This piece carries a palletizing arm on the floor; 500 are needed a year. From the swing axis and floor level, it takes eight M20 bolts at (±265, ±200) and (±200, ±265) mm and 20 mm pins at (252, 252) and (−252, −252). At height 185 it holds a reducer's 330 mm end with twelve M16 on a 290 circle, a 10 mm pin at (0, 145) and a grease outlet at (140, 0); a cable tube's 124 mm flange sits 10 lower. The reducer's turning case is 440 mm across, under a turret at height 300. A 276 × 226 mm connector panel stands 400 behind the axis, centred at height 140, and its cables must reach the tube. A hanging stop sweeps radii 260 to 312, down to height 252, and must meet a 36 mm wide abutment at the rear, 295 high, with up to 110 kN. The drives tip the base with 20 kN·m at peak, in coal dust.

Tipping, a hard blow and a closed cable way suit one hollow casting in ductile iron. Sand casting gives the cavity with a core, and 500 a year repay the pattern.

A conical wall 24 to 29 mm thick leads the load from the deck to a 35 mm foot, with ribs to the corners where the bolts stand. The deck is 45 mm thick, so the M16 threads end blind and let no grease through. A 5 mm deep recess centres the reducer, and O-ring grooves seal reducer and tube. A drilled way brings old grease to a port at the front.

The collar clears the turning case by about 6 mm and ends 5 mm below the turret, which keeps lumps of coal out. At the rear a tunnel joins panel and cavity. A ring groove in its roof lets the stop's tip pass. The abutment is rooted in both roof and collar, so it doesn't stand as a free cantilever.

The model, in build123d:

```python
"""Base."""

import math
from functools import cache
from typing import NamedTuple
from build123d import *

DRAFT = 1.5
STOCK = 3                       # machining stock on castings
SLOPE = math.tan(math.radians(DRAFT))
METRIC = {3: (0.5, 3.4, 5.5, 2.5), 4: (0.7, 4.5, 7, 3), 5: (0.8, 5.5, 8.5, 4), 6: (1, 6.6, 10, 5), 8: (1.25, 9, 13, 6),
          10: (1.5, 11, 16, 8), 12: (1.75, 13.5, 18, 10), 16: (2, 17.5, 24, 14), 20: (2.5, 22, 30, 17)}
TAP_DRILL = {3: 2.5, 4: 3.3, 5: 4.2, 6: 5, 8: 6.8, 10: 8.5, 12: 10.2, 16: 14, 20: 17.5}
GREASE_PITCH = 1
CORD, CORD_GROOVE = 3, (4, 2.4)         # O-rings, squeezed by a fifth; width and depth of their grooves


def polar(radius, angle, centre=(0, 0)):
    return centre[0] + radius * math.cos(math.radians(angle)), centre[1] + radius * math.sin(math.radians(angle))


def bolt_circle(count, diameter, start=0):
    return [polar(diameter / 2, start + k * 360 / count) for k in range(count)]


def grid(width, height, centre=(0, 0)):
    return [(centre[0] + i * width / 2, centre[1] + k * height / 2) for i, k in ((1, 1), (-1, 1), (-1, -1), (1, -1))]


def level(z, at=(0, 0), looks=1):
    """The plane at height z that looks up (1) or down (-1)."""
    return Plane((*at, z), x_dir=(1, 0, 0), z_dir=(0, 0, looks))


def radial(radius, angle, z, centre=(0, 0)):
    """The upright plane that looks outward from the centre at that angle."""
    return Plane((*polar(radius, angle, centre), z), x_dir=(0, 0, 1), z_dir=(*polar(1, angle), 0))


def belt(circles, inset=0):
    """The face inside a belt that runs anticlockwise round circles (x, y, r); a negative r makes a hollow."""
    circles = [(Vector(x, y), r - inset) for x, y, r in circles]
    spans = []
    for (a, ra), (b, rb) in zip(circles, circles[1:] + circles[:1]):
        heading = math.atan2((b - a).Y, (b - a).X) + math.asin((ra - rb) / (b - a).length)
        out = Vector(math.sin(heading), -math.cos(heading))
        spans.append((a + out * ra, b + out * rb))
    with BuildSketch() as sketch:
        with BuildLine():
            for (start, end), (following, _) in zip(spans, spans[1:] + spans[:1]):
                Line(start, end)
                TangentArc(end, following, tangent=end - start)
        make_face()
    return sketch.face()


def rounded(corners, inset=0):
    """The face inside anticlockwise corners (x, y, radius)."""
    circles = []
    for before, (x, y, r), after in zip(corners[-1:] + corners[:-1], corners, corners[1:] + corners[:1]):
        corner = Vector(x, y)
        back, on = (Vector(*before[:2]) - corner).normalized(), (Vector(*after[:2]) - corner).normalized()
        centre = corner + (back + on) * (r / on.cross(back).length)
        circles.append((centre.X, centre.Y, math.copysign(r, on.cross(back).Z)))
    return belt(circles, inset)


def oblong(x0, y0, x1, y1, r):
    return rounded([(x0, y0, r), (x1, y0, r), (x1, y1, r), (x0, y1, r)])


def disc(diameter, at=(0, 0)):
    return Face(Wire.make_circle(diameter / 2, level(0, at)))


def prism(outline, z0, z1, plane=Plane.XY):
    return Solid.extrude(plane.offset(z0) * outline, plane.z_dir * (z1 - z0))


def slab(outline, z0, z1, parting, edge=0, plane=Plane.XY):
    """A cast slab from z0 to z1: full size at the parting, drafted away from it, its far edges rounded."""
    with BuildPart() as part:
        ends = [z for z in (z0, z1) if z != parting]
        for z in ends:
            extrude(Pos(0, 0, parting) * (outline if z > parting else -outline), abs(z - parting), taper=DRAFT)
        if edge:
            fillet([e for e in part.edges() if any(abs(e.center().Z - z) < 0.001 for z in ends)], edge)
    return plane * part.solid()


def turned(profile, plane=Plane.XY):
    """The solid of a profile [(r, z), ...] about the plane's Z axis."""
    with BuildPart() as part:
        with BuildSketch(Plane(plane.location * Plane.XZ.location)):
            with BuildLine():
                Polyline(*profile, close=True)
            make_face()
        revolve(axis=Axis(plane.origin, plane.z_dir))
    return part.part


class Facing(NamedTuple):
    """A round machined face in the plane `at`, from the diameter `inner` out to d."""
    name: str
    at: Plane
    d: float
    inner: float = 0
    stock: float = STOCK
    reach: float = 0        # how far it lies under a bore that the tool comes through

    def solids(self):
        return [prism(disc(self.d), 0, self.stock + 1, self.at)]


class Pad(NamedTuple):
    """A flat machined pad, open at both ends of its length."""
    name: str
    at: Plane
    length: float
    width: float
    stock: float = STOCK

    def solids(self):
        return [prism(Face.make_rect(self.length, self.width), 0, self.stock + 1, self.at)]


class Seat(NamedTuple):
    """An H7 bore whose mouth lies in the plane `at`, opened from a cored hole, with a lead-in of that length and angle."""
    name: str
    at: Plane
    d: float
    depth: float
    cored: float = 0
    lead: float = 1
    taper: float = 45

    def solids(self):
        r = self.d / 2
        mouth = [(r, -self.lead), (r + (self.lead + 0.2) * math.tan(math.radians(self.taper)), 0.2)] if self.lead else [(r, 0.2)]
        return [turned([(0, -self.depth), (r, -self.depth), *mouth, (0, 0.2)], self.at)]


class Groove(NamedTuple):
    """The groove in the plane `at` for an O-ring of that bore."""
    name: str
    at: Plane
    bore: float

    def solids(self):
        width, depth = CORD_GROOVE
        return [turned(grid(width, depth + 0.2, ((self.bore + CORD) / 2, 0.1 - depth / 2)), self.at)]


class Holes(NamedTuple):
    """Like holes in the plane `at`: drilled to d, then tapped, reamed or counterbored (diameter, depth)."""
    name: str
    at: Plane
    spots: list
    d: float
    depth: float
    tap: tuple = None
    counterbore: tuple = None
    reamed: bool = False
    through: bool = False
    pitch: float = None
    point: float = 0.18     # length of the drill's point, as a share of d: 0.18 at 140 degrees, 0.3 at 118

    def places(self, lift=0):
        return [self.at.location * Pos(x, y, lift) for x, y in self.spots]

    def solids(self):
        r = self.d / 2
        wide, deep = self.tap or self.counterbore or (self.d, self.depth)
        steps = [(r, -self.depth), (r, -deep), (wide / 2, -deep)] if deep < self.depth else [(wide / 2, -self.depth)]
        tool = turned([(0, -self.depth - self.point * self.d), *steps, (wide / 2, 1), (0, 1)]).solid()
        return [place * tool for place in self.places()]

    def threads(self):
        size, depth = self.tap
        return [thread(size, a.position, b.position, pitch=self.pitch) for a, b in zip(self.places(), self.places(-depth))]


def thread(size, start, end, male=False, pitch=None):
    return {"male": male, "d": size, "pitch": pitch or METRIC[size][0], "from": list(start), "to": list(end)}


def tapped(name, at, spots, size, depth, through=False, fine=None):
    drill, pitch = (round(size - fine, 1), fine) if fine else (TAP_DRILL[size], METRIC[size][0])
    return Holes(name, at, spots, drill, depth if through else depth + 3 * pitch, tap=(size, depth), through=through, pitch=pitch)


def clip_hole(origin, looks, heading, name="harness clip"):
    """For the screw of a cable clip; the harness runs along `heading`."""
    return tapped(name, Plane(origin, x_dir=heading, z_dir=looks), [(0, 0)], 6, 11)


def reamed(name, at, spots, d, depth):
    """H7, right through."""
    return Holes(name, at, spots, d, depth + 1, reamed=True, through=True)


def dowel_hole(name, at, spot, depth):
    """Blind, H7, for a dowel of 10 that stands `depth` in it."""
    return Holes(name, at, [spot], 10, depth + 2, reamed=True)


def grease_port(name, at, depth):
    """M10 x 1, and the way behind it."""
    return tapped(name, at, [(0, 0)], 10, 12, fine=GREASE_PITCH)._replace(depth=depth)


def zero_mark(at):
    """One of two dimples that face each other where an axis is mastered. They tell the motor's turn; its encoder knows the angle within that turn."""
    return Holes("zero mark", at, [(0, 0)], 4, 2, point=0.3)


def machine(features):
    """Takes the features out of the part that is being built."""
    for feature in features:
        add(feature.solids(), mode=Mode.SUBTRACT, clean=False)


DECK = 185
J1_CARRIER = 330
J1_CARRIER_BOLTS = bolt_circle(12, 290, 15)
J1_CARRIER_DOWEL = polar(145, 90)
J1_MARK = 210
J1_GREASE_WAYS, J1_DRAIN_Z = bolt_circle(3, 280), 160
TUBE_FLANGE = 124
TUBE_BOLTS = bolt_circle(4, 108, 45)
FOOT, FOOT_THICK, COLLAR_TOP, PANEL_X, PANEL_Z, TUNNEL = 610, 35, 295, -400, 140, 150
TUNNEL_TOP, STOP_LUG_FOOT, STOP_LUG_TOP, STOP_LUG_HALF = 266, 242, COLLAR_TOP, 18
ANCHORS = grid(530, 400) + grid(400, 530)
PANEL = Plane((PANEL_X, 0, PANEL_Z), x_dir=(0, -1, 0), z_dir=(-1, 0, 0))
PANEL_BOLTS = grid(256, 206) + [(0, 103), (0, -103)]
BASE_FEATURES = [
    Pad("sole", level(0, (-50, 0), -1), 740, FOOT + 20),
    Facing("deck", level(DECK + 5), 380, 84),
    Seat("carrier pilot", level(DECK + 5), J1_CARRIER, 5, 84),
    Seat("tube seat", level(DECK), TUBE_FLANGE, 10, 84),
    Groove("carrier seal", level(DECK), 315),
    Groove("tube seal", level(DECK - 10), 90),
    tapped("carrier screws", level(DECK), J1_CARRIER_BOLTS, 16, 30),
    tapped("tube screws", level(DECK - 10), TUBE_BOLTS, 6, 14),
    dowel_hole("carrier dowel", level(DECK), J1_CARRIER_DOWEL, 15),
    Holes("grease drain", level(DECK), J1_GREASE_WAYS[:1], 14, DECK - J1_DRAIN_Z + 6, point=0.3),
    grease_port("grease outlet", radial(251, 0, J1_DRAIN_Z), 108),
    zero_mark(radial(240, J1_MARK, 282)),
    Holes("anchors", level(FOOT_THICK), ANCHORS, 24, FOOT_THICK, counterbore=(44, 2)),
    reamed("locators", level(FOOT_THICK), [(252, 252), (-252, -252)], 20, FOOT_THICK),
    Pad("locating face", Plane((FOOT / 2 - 2, 0, FOOT_THICK / 2), x_dir=(0, 1, 0), z_dir=(1, 0, 0)), FOOT, FOOT_THICK + 10, stock=2),
    Pad("panel face", PANEL, 320, 320),
    tapped("panel screws", PANEL, PANEL_BOLTS, 6, 14),
    *[clip_hole((PANEL_X + TUNNEL, y, 122), (-1, 0, 0), (0, 0, -1), name) for name, y in (("power clip", 68), ("harness clip", -50))],
]


@cache
def base_body():
    with BuildPart() as part:
        add(slab(oblong(PANEL_X + 8, -150, -140, 150, 20), -STOCK, TUNNEL_TOP, -STOCK, 10))        # cable tunnel
        add(prism(disc(468), 100, COLLAR_TOP), mode=Mode.SUBTRACT)
        with BuildSketch(Plane.XZ):                                                         # way for the tip of the swinging stop
            add(rounded([(279, STOP_LUG_FOOT + 2, 6), (334, 280, 2), (231, 280, 2)]))
        revolve(axis=Axis.Z, mode=Mode.SUBTRACT)
        with BuildSketch(Plane.XZ) as section:
            Polygon((0, 0), (272, 0), (268, 50), (244, 180), (240, COLLAR_TOP), (227, COLLAR_TOP), (223, DECK + 2), (188, DECK + 2),
                    (182, DECK + 5 + STOCK), (0, DECK + 5 + STOCK), align=None)
            fillet(section.vertices().sort_by_distance((244, 180, 0))[0], 150)
            fillet(section.vertices().sort_by_distance((223, DECK, 0))[0], 12)
            fillet(section.vertices().group_by(Axis.Y)[-1], 4)
        revolve(axis=Axis.Z)
        add(slab(oblong(-FOOT / 2, -FOOT / 2, FOOT / 2, FOOT / 2, 70), -STOCK, FOOT_THICK, -STOCK, 8))
        fillet(part.edges(Select.NEW), 5)
        add(prism(oblong(-138, -113, 138, 113, 12), -20, STOCK, PANEL))                      # panel flange
        half = STOP_LUG_HALF + (STOP_LUG_TOP - STOP_LUG_FOOT) * SLOPE
        add(slab(oblong(-345, -half, -230, half, 4), STOP_LUG_FOOT, STOP_LUG_TOP, STOP_LUG_FOOT))       # lug that the swinging stop meets; it bears 150 kN
        loft([level(z) * oblong(-25, -out, 25, -232, 3) for z, out in ((165, 245), (COLLAR_TOP - 5, 242))])   # pad on the collar
        loft([level(z) * oblong(236, -half, out, half, 3) for z, out, half in ((120, 252, 17), (178, 250.8, 15))])     # boss of the grease outlet
        for angle in range(45, 360, 90):                                                    # corner ribs
            loft([Rot(0, 0, angle) * level(z) * oblong(228, -half, out, half, 6) for z, out, half in ((30, 322, 13), (200, 246, 8))])
    return part.part


def base_hollows():
    with BuildPart() as part:
        with BuildSketch(Plane.XZ) as section:
            Polygon((0, -40), (246, -40), (247, -STOCK), (244, 50), (222, 140), (43, 140), (42, 230), (0, 230), align=None)
            fillet(section.vertices().sort_by_distance((222, 140, 0))[0], 20)
        revolve(axis=Axis.Z)
        add(prism(oblong(-117, -92, 117, 92, 20), -TUNNEL, 40, PANEL))
        add(prism(oblong(-110, -106, 110, -35, 20), -260, -100, PANEL))
    return [part.part]


body = base_body()
hollows = base_hollows()
features = BASE_FEATURES

with BuildPart() as part:
    add(body)
    for hollow in hollows:
        add(hollow, mode=Mode.SUBTRACT)
    machine(features)

result = part.part
```
